- Seals a hand-turned screw cap on a neck of a pool filter; there are two in each filter, so 60,000 a year.
- The neck ends in a flat ring, 55 mm inside and 62.8 mm outside.
- The cap has a flat floor. Screwed home, that floor stands 1.6 mm above the neck's end.
- The cap's thread leaves a 63.6 mm opening. Behind it, next to the floor, the bore widens to 67.8 mm.
- The seal must stay in the cap when the owner takes it off and turns it over.
- Water at 1.5 bar and 35 °C, with chlorine; sun on the cap.

A flat rubber washer is enough, since the cap presses it squarely on the neck. EPDM stands chlorine and weather, and the ring is die cut from 2 mm sheet. The 1.6 mm gap squeezes it by 0.4 mm, or 20%.

The outside is 65 mm. That is 1.4 mm more than the thread's opening, so the ring has to be pushed past the thread and then stays behind it. It still has 1.4 mm of room all round in the wider bore.

The bore is 53 mm, 1 mm inside the neck's edge all round, so the land stays covered if the ring sits a little off centre. That leaves a web of 6 mm, wide enough to cut cleanly and to handle.

The model, in CadQuery:

```python
"""Cap seal."""

import cadquery as cq

WALL = 4
NECK_THREAD_R = 31.5
CAP_SEAL_T = 2

CAP_SEAL = (2 * (NECK_THREAD_R - WALL) - 2, 2 * NECK_THREAD_R + 2)  # bore and outside: it stays behind the cap's thread

bore, d = CAP_SEAL
result = cq.Workplane("XY").circle(d / 2).circle(bore / 2).extrude(CAP_SEAL_T)
```
